Robot linkage rods end in an eye with a sealed bearing, which is clamped on a pin beside a lug. Something must pass the clamping force from the bearing's inner ring to the lug.

- Pin: 30 mm, already in place when clamped.
- Datum: the lug's face, where the pin's hole is chamfered out to 32 mm. The eye starts 4 mm from it and has a lip 3 mm thick with a 55 mm hole; the inner ring begins behind the lip.
- The part must never touch the eye, which swings.
- The inner ring's face is flat out to 44.8 mm diameter.
- Clamping force: 60 kN from one screw.
- Side load from the rod: up to 10.3 kN, acting 26 mm from the lug. The joint must not gape.
- Needed: 480 a year.

The gap and the lip add up to 7 mm, and that is the length. The bore is 30.1 mm, so the ring slides onto the pin.

The outside diameter is the real choice. At 39 mm it stays within the inner ring's flat face and 8 mm clear of the lip all round. With its 0.5 mm chamfer it bears on the lug from 32 to 38 mm, about 330 mm², so 60 kN presses with 180 MPa, which C45 takes without hardening.

The rod's side load tips the joint with 10.3 x 26 = 268 N m. The clamped ring starts to gape at about 60 x 8.1 = 490 N m, so it stays shut. The piece is turned and bored from bar, and both ends are faced, since they carry everything. Blackening is enough against rust.

The part in build123d (millimetres):

```python
"""Small spacer."""

from types import SimpleNamespace as Sizes
from build123d import *

SMALL_END = Sizes(d=30, outer=62, width=38, eye=80, eye_w=46, neck=60, neck_w=46, tube=32, head=(40, 4), socket=18, m=12, screw=70, clip=(65, 2))
END_GAP = 4
END_LIP = 3
SPACER_T = END_GAP + END_LIP


def turned(*corners, edge=0.5, mode=Mode.ADD):
    """Revolves (radius, z) corners, given anticlockwise, about Z; outer corners are chamfered."""
    points = []
    for before, here, after in zip([corners[-1], *corners], corners, [*corners[1:], corners[0]]):
        come, go = (Vector(here) - Vector(before)).normalized(), (Vector(after) - Vector(here)).normalized()
        sharp = edge and here[0] > 0 and come.cross(go).Z > 0.9
        points += [Vector(here) - come * edge, Vector(here) + go * edge] if sharp else [Vector(here)]
    with BuildSketch(Plane.XZ) as half:
        Polygon(*points, align=None)
    revolve(half.sketch, Axis.Z, mode=mode)


def sleeve(inner, outer, z0, z1, edge=0.5, mode=Mode.ADD):
    turned((inner / 2, z0), (outer / 2, z0), (outer / 2, z1), (inner / 2, z1), edge=edge, mode=mode)


inner = SMALL_END.d
outer = SMALL_END.head[0] - 1
length = SPACER_T

with BuildPart() as part:
    sleeve(inner + 0.1, outer, 0, length)

result = part.part
```
